On the front of a carrier's control column there is an inside corner. A square steel post stands about 20 mm proud of a flat sheet of 2 mm S235 steel. We want a pull handle in that corner, which the operator lifts to free the parking brakes.

The handle's guide has a 22 mm threaded barrel that needs a 22.3 mm hole, with a 29 mm flange above and a 29 mm nut below. Its axis is upright, 30 mm in front of the sheet and 32.5 mm from the post's side. That leaves room for fingers.

Design the piece that holds it. Allow for a careless 500 N tug upward. It sits in the rain, at hand height, and is painted with the column. One a machine, 100 a year.

A small flat shelf does this. It is laser-cut from 3 mm S235 and welded into the corner along two edges, to the sheet and to the post.

From the guide's axis it reaches back 30 mm to the sheet and sideways 32.5 mm to the post. On the two free sides it extends 20 mm, which leaves 5.5 mm round the 29 mm flange and nut. The blank is therefore 50 by 52.5 mm. The two front corners have 12 mm radii, because hands pass there.

For strength I count only the weld to the sheet: 500 N × 30 mm / (52.5 × 3² / 6 = 79 mm³) = 190 MPa, under the yield of 235. The 2 mm sheet is stressed more. Half of the moment goes into it above the weld and half below: 7500 N mm / (52.5 × 2² / 6 = 35 mm³) = 214 MPa, still under 235. The edge on the post takes part of that load.

A folded bracket with screws would add holes in the column and could work loose.

The part in FreeCAD (millimetres):

```python
"""Release bracket. Sits in the corner between post and sheet; z = 0 is its top, about the handle's axis"""

import FreeCAD as App
import Part
from FreeCAD import Vector

TUBE = 35
PANEL_HOLE = 22.3
RELEASE_Y = 50
RELEASE_OUT = 30
RELEASE_EDGE = 20
RELEASE_T = 3

bracket = Part.makeBox(
    RELEASE_OUT + RELEASE_EDGE,
    RELEASE_EDGE + RELEASE_Y - TUBE / 2,
    RELEASE_T,
    Vector(-RELEASE_OUT, -RELEASE_EDGE, -RELEASE_T),
)
corners = [
    e for e in bracket.Edges
    if abs(e.CenterOfMass.x - RELEASE_EDGE) < 1e-6 and abs(e.Length - RELEASE_T) < 1e-6
]
bracket = bracket.makeFillet(12, corners)
bracket = bracket.cut(Part.makeCylinder(PANEL_HOLE / 2, RELEASE_T + 2, Vector(0, 0, -RELEASE_T - 1)))

result = bracket
Part.show(result)
```
